- Job: a slim wind mast spins in two ball bearings on a rover's deck. One of these above the bearings and one below keep it from sliding up or down.
- Mast: smooth brass rod, 4.96 mm across, with no groove or shoulder.
- Bearing: 5 × 16 × 5 mm. The inner ring is 8.5 mm across outside; the outer ring stands still and begins at 9.1 mm.
- It turns with the mast and must not rub on the outer ring or the shield.
- Load: the mast and vanes weigh about 1 N; someone may pull on the mast with 20 N.
- The mast must come out again with a hand tool.
- Outdoors in dry weather. Two are needed a year.

The rod is plain, so the collar has to grip by friction, and a single M3 set screw does that and lets go again. Tightened to 0.5 N m it presses with about 830 N; at a friction of 0.15 even one contact holds 125 N against the 20 N pull.

The body is 12 mm across, which gives the screw 3.5 mm of wall. A 3 mm long screw ends just below the surface, so nothing sticks out while it spins.

Toward the bearing the collar steps down to a nose 8 mm across and 1 mm long. It touches the inner ring only and holds the full diameter clear of the rest.

It is turned from 6061 bar, 7 mm long, with nose and 5 mm bore cut in one chucking so that the face runs true. Black anodising protects it.

The part in CadQuery (millimetres):

```python
"""Mast collar."""

import cadquery as cq

COLLAR_D, COLLAR_L, COLLAR_NOSE, COLLAR_BORE, COLLAR_SCREW_Z = 12, 7, 8, 5, 4

r = COLLAR_D / 2
collar = (
    cq.Workplane("XZ")
    .polyline([
        (0, 0),
        (COLLAR_NOSE / 2, 0),
        (COLLAR_NOSE / 2, 1),
        (r, 1),
        (r, COLLAR_L - 0.3),
        (r - 0.3, COLLAR_L),
        (0, COLLAR_L),
    ])
    .close()
    .revolve(360, (0, 0), (0, 1))
    .faces(">Z")
    .workplane(origin=(0, 0, COLLAR_L))
    .hole(COLLAR_BORE)
)
screw_hole = cq.Workplane("YZ").center(0, COLLAR_SCREW_Z).circle(3 / 2).extrude(COLLAR_D)

result = collar.cut(screw_hole)
```
